A tissue processor's heated chamber hangs by its rim between two supports on a steel shelf. This is the left one. Datum: x from the chamber's middle, y from the cabinet's front, z from the shelf's top.

- Chamber rim: its underside rises 10° rearward through y = 221.6, z = 376. It has M5 threads from below at x = -139, 110 mm ahead of and behind that point, measured along the slope.
- Shelf: pilot holes for 4.2 mm screws at x = -138, y = 77 and 314.
- Load: chamber with lid, baskets and liquid, about 20 kg by estimate, half of it here.
- Room: the cabinet side's flange comes to x = -156. A vapour trap on the shelf reaches x = -125 between y = 40 and 90. The chamber's body, with its fillet, is within 114 mm of its axis.
- One per cabinet, 400 cabinets a year.

The load is small: 20 x 9.81 / 2 = 98 N. What matters is that the rim sits at the right height and slope, so a bent sheet is enough: 2 mm galvanised steel, laser cut, with two bends and no coating to add.

The wall's outer face is at x = -155, 1 mm inside the cabinet side's flange. Both flanges turn inward and are 28 mm wide. The upper one thus lies under the rim and stays 13 mm clear of the chamber's body; the lower one ends 2 mm short of the vapour trap.

The upper bend runs at 10° to the lower one, so the chamber's lean is cut into the sheet and needs no shims. The wall is 300 mm long at the foot and narrows to the 264 mm flange under the rim. Holes of 6.5 mm for the M5 screws leave 0.75 mm all round for lining the chamber up with the second support; the shelf's screws have 5 mm holes.

The model, in build123d:

```python
"""Chamber stand. The origin is on the floor under the middle of the cabinet's front: the chamber's middle is at x = -169 and the shelf's top at z = 745."""

from itertools import pairwise
from build123d import *

UP = (0, 0, 1)
DOWN = (0, 0, -1)
SIDES = (-1, 1)
CUT = Mode.SUBTRACT


def at(x, y, z, way=UP):
    """The place of a fastener whose head looks along way."""
    return Plane((x, y, z), z_dir=way).location


TOP = 1090
T = 1.5
THICK = 2
CLEAR = 5
SHELF = 745
WORKTOP = 21
SLOPE = 10
POT_X, RIM_BELOW = -169, 16.5
POT = Pos(POT_X, 0, TOP + WORKTOP) * Rot(SLOPE, 0, 0) * Pos(0, 220, -RIM_BELOW)
FLANGE = (300, 338, 12)
STAND_X = 155                                   # the walls that carry the chamber, from its middle
STAND_SCREWS = [at(POT_X + (STAND_X - 17) * s, y, SHELF + THICK) for s in SIDES for y in (77, 314)]
POT_SCREWS = [at((STAND_X - 16) * i, 110 * j, -FLANGE[2] - THICK, DOWN) for i in SIDES for j in SIDES]


def rod(d, z0, z1, places=((0, 0),), mode=Mode.ADD):
    with Locations(*places), Locations((0, 0, (z0 + z1) / 2)):
        Cylinder(d / 2, abs(z1 - z0), mode=mode)


def holes(places, d, depth=12):
    rod(d, 1, -depth, places, CUT)


def slab(shape, z0, z1, places=((0, 0),), mode=Mode.ADD, taper=0):
    """An outline, raised from z0 to z1 at each place."""
    solid = Solid.extrude_taper(shape.face(), (0, 0, z1 - z0), taper) if taper else Solid.extrude(shape.face(), (0, 0, z1 - z0))
    with Locations(*places):
        add(Pos(0, 0, z0) * solid, mode=mode)


def plan(points):
    """A polygon; a third number rounds that corner."""
    with BuildSketch() as sketch:
        Polygon(*[p[:2] for p in points], align=None)
        for x, y, radius in [p for p in points if len(p) == 3]:
            fillet(sketch.vertices().sort_by_distance((x, y, 0))[0], radius)
    return sketch.sketch


def fold(plane, points, start, end, t=T):
    """Sheet bent along points in plane, with its metal on their left, from start to end across it."""
    line = [Vector(p) for p in points]
    ways = [(b - a).normalized() for a, b in pairwise(line)]
    left = [Vector(-w.Y, w.X) for w in ways]
    other = [p + (a + b) * t / (1 + a.dot(b)) for p, a, b in zip(line, left[:1] + left, left + left[-1:])]
    radii = [(), *[(2 * t,) if a.cross(b).Z > 0 else (t,) for a, b in pairwise(ways)], ()]
    outline = [(p.X, p.Y, *r) for p, r in zip(line, radii)] + [(p.X, p.Y, *[3 * t - v for v in r]) for p, r in zip(other, radii)][::-1]
    across = plane.z_dir * sum(plane.z_dir)
    add(Solid.extrude((Pos(across * start) * (plane * plan(outline))).face(), across * (end - start)))


def stand_flange(s, reach):
    x, z = s * STAND_X, -FLANGE[2]
    with BuildPart() as part:
        fold(Plane.XZ, [(x, z - 10), (x, z), (x - s * 28, z)][::s], 3 - reach, reach - 3, THICK)
    return part.part


s = -1
front = 70
rear = 370
behind = ()
ahead = ()

x, reach = POT_X + s * STAND_X, 135
corner = lambda y: tuple((POT * Pos(0, y, -FLANGE[2] - 2 * THICK)).position)[1:]
with BuildPart() as part:
    outline = [(front, SHELF + 2 * THICK), (rear, SHELF + 2 * THICK), *behind, corner(reach), corner(-reach), *ahead]
    slab(plan(outline), x, x - s * THICK, [Plane.YZ.location])
    fold(Plane.XZ, [(x, SHELF + 12), (x, SHELF), (x - s * 28, SHELF)][::-s], front + 5 * bool(ahead), rear, THICK)
    add(POT * stand_flange(s, reach))
    holes(STAND_SCREWS, CLEAR)
    holes([POT * p for p in POT_SCREWS], 6.5, 3)

result = part.part
```
